Design the pinion on the motor that turns a welding robot's base joint. The motor's shaft is 19 mm in diameter and ends 55 mm from the flange face, with a 6 mm parallel key between 27 and 51 mm. The pinion meshes with a spur gear of 94 teeth, module 1.5, whose axis lies 90 mm away and whose teeth lie 50 to 64 mm from the same face. It runs in grease in a round well, 48 mm across and 68 mm deep from that face. The motor gives 3.18 N m rated and 9.5 N m at peak, in both directions, at up to 4,400 rpm. Yearly need: 1,500.

Centre distance and mating gear settle the teeth: 2 × 90 / 1.5 − 94 = 26. The tip diameter is then 42 mm, which leaves 3 mm to the well's wall. The teeth run from 49 to 65 mm, 1 mm past the gear on each side, so a small axial error costs no contact.

At peak the tooth force is 9.5 / 0.0195 = 490 N. That is light, but at 4,400 rpm the teeth pass at 9 m/s and reverse all day, so wear decides: 42CrMo4, turned, hobbed and induction hardened, with the bore ground to run true.

A 34 mm hub reaches back to 25 mm and so covers the whole key. Above the keyway it keeps 17 − 12.3 = 4.7 mm of steel. An M6 set screw at 36 mm stops the pinion from creeping along the shaft. It sits a quarter turn from the keyway, where the hub is whole.

The model, in CadQuery:

```python
"""J1 pinion."""

import math
import cadquery as cq

LEAD = 0.5  # lead-in chamfer
KEYWAY = {3: 1.4, 6: 2.8}  # depth in a hub for a parallel key, DIN 6885; servo motors and their pulleys have 3 mm keys on 8 mm shafts


def polar(r, angle):
    return r * math.cos(math.radians(angle)), r * math.sin(math.radians(angle))


SHAFT, KEY = 19, 6
J1_MODULE = 1.5
J1_PINION_TEETH = 26
BACKLASH = 0.04
foot_z, start, end = 25, 49, 65
hub_d = 34
set_screw, set_screw_z = 6, 36

pitch_d = J1_MODULE * J1_PINION_TEETH
tip_d = pitch_d + 2 * J1_MODULE
pressure = math.radians(20)
base, root, tip = pitch_d / 2 * math.cos(pressure), pitch_d / 2 - 1.25 * J1_MODULE, tip_d / 2 + 0.2
foot = max(base, root + 0.3 * J1_MODULE)
middle = (foot + tip) / 2


def on_flank(r, side, less=0.0):
    roll = math.acos(min(base / r, 1))
    half = math.pi / 2 / J1_PINION_TEETH + BACKLASH / pitch_d - less / r
    half += math.tan(roll) - roll - math.tan(pressure) + pressure
    return polar(r, side * math.degrees(half))


def gaps():
    """The solids between the teeth; a tooth lies on +x."""
    gap = (
        cq.Workplane("XY", origin=(0, 0, start - 0.5))
        .moveTo(*on_flank(foot, -1))
        .threePointArc(on_flank(middle, -1), on_flank(tip, -1))
        .lineTo(*on_flank(tip, 1))
        .threePointArc(on_flank(middle, 1), on_flank(foot, 1))
        .lineTo(*on_flank(root, 1, 0.15 * J1_MODULE))
        .lineTo(*on_flank(root, -1, 0.15 * J1_MODULE))
        .close()
        .extrude(end - start + 1)
        .val()
    )
    return (
        cq.Workplane("XY")
        .polarArray(0, 180 / J1_PINION_TEETH, 360, J1_PINION_TEETH)
        .eachpoint(lambda place: gap.moved(place))
    )


rim = (
    cq.Workplane("XY", origin=(0, 0, start))
    .circle(tip_d / 2)
    .extrude(end - start)
    .faces("<Z or >Z")
    .chamfer(LEAD)
)

hub = (
    cq.Workplane("XY", origin=(0, 0, foot_z))
    .circle(hub_d / 2)
    .extrude(start - foot_z)
    .faces("<Z")
    .chamfer(LEAD)
    .union(rim)
    .faces(">Z")
    .workplane(origin=(0, 0, end))
    .hole(SHAFT)
    .edges(cq.selectors.RadiusNthSelector(0))
    .chamfer(LEAD)
)

screw_hole = cq.Workplane("XZ", origin=(0, 0, set_screw_z)).circle(set_screw / 2).extrude(-(hub_d / 2 + 1))
keyway = cq.Workplane("XY").box(SHAFT / 2 + KEYWAY[KEY], KEY, end, centered=(False, True, False))

result = hub.cut(screw_hole).cut(gaps()).cut(keyway)
```
